Needed: the wheel that turns a radio's tuning capacitor from the dial cord. Distances along the axis count from the cord's plane, forwards positive.

- Half a turn must pass 66 mm of cord, 0.6 mm thick.
- Capacitor shaft: 6 mm with two flats, 4 mm across; shoulder at -4, tip at -0.7, tapped M2.5.
- Both cord ends tie to one tension spring, 4 mm across and 20 mm long when fitted, carried on the wheel. It pulls with 9 N.
- Behind: two screw heads, 5 mm across, stand 7 mm either side of the axis and reach -3.4.
- In front: a plate at +4.1.
- Beside: the pointer's tabs run 26 mm from the axis, and on the other side the band switch's bush stands 24.7 mm from it.
- Seen from the front, the cord's two runs meet the wheel on the right, 16 and 51 degrees below the level of the axis.
- 50,000 a year.

66 / π puts the cord's middle at a radius of 21 mm. The wheel is 44.4 mm across and clears the pointer's tabs by 3.8 mm and the switch's bush by 2.5 mm.

Acetal slides well and resists creep under the spring. A split ring in the mould forms the groove, which is 1.5 mm deep and opens outwards so that the ring can draw.

The web is 1.5 mm thick and lies towards the back, 0.9 mm clear of the screw heads. That leaves a dish in front for the spring. The spring hooks on a peg 2.4 mm across at its root; 9 N at 2.1 mm above the web gives 19 N mm, or 14 MPa. A gap 2.5 mm wide in the rim, in line with the spring, lets the cord's ends in.

The hub fits the shaft's flats with 0.1 mm of play. It stands 0.2 mm beyond the shaft's tip, so a screw and washer clamp it against the shoulder.

The model, in CadQuery:

```python
"""Drum."""

import cadquery as cq

ROOT = 0.5
CORD_D = 0.6
DRUM_R = 21
DRUM_W = 5
DRUM_HUB = (-4, -0.5)
FLANGE = 0.9
SPRING_V = 7
SPRING_PEG = 13


root, half, (back, front) = DRUM_R - CORD_D / 2, DRUM_W / 2, DRUM_HUB
profile = [
    (0, back), (4.2, back), (4.25, -half), (root + 1.5, -half), (root + 1.5, FLANGE - half), (root, 1.3 - half), (root, half - 1.3), (root + 1.5, half - FLANGE),
    (root + 1.5, half), (root - 1.4, half), (root - 1.5, 1.5 - half), (4.25, 1.5 - half), (4.2, front), (0, front),
]
section = (
    cq.Sketch()
    .polygon(profile + profile[:1])
    .vertices(
        cq.selectors.NearestToPointSelector((4.25, -half, 0))
        + cq.selectors.NearestToPointSelector((root - 1.5, 1.5 - half, 0))
        + cq.selectors.NearestToPointSelector((4.25, 1.5 - half, 0))
    )
    .fillet(ROOT)
)
drum = cq.Workplane("XZ").placeSketch(section).revolve(360, (0, 0, 0), (0, 1, 0))

# for the capacitor's 6 mm shaft with two flats, 4 across
shaft = (
    cq.Workplane("XY")
    .circle(3.05)
    .extrude(back)
    .intersect(cq.Workplane("XY").rect(7, 4.1).extrude(back))
)
drum = drum.cut(shaft)

# peg for the spring's hook
peg = cq.Solid.makeCone(1.2, 1.1, 4, pnt=cq.Vector(SPRING_PEG, SPRING_V, 1.5 - half))
drum = drum.union(cq.Workplane(obj=peg))

# gap for the cord's ends, across the wheel from where the cord's runs meet it: each end keeps at least 85 degrees of wrap throughout the half turn
gap = (
    cq.Workplane("XY")
    .box(8, 2.5, DRUM_W, centered=(True, True, False))
    .translate((1 - root, SPRING_V, -0.5))
)
result = drum.cut(gap)
```
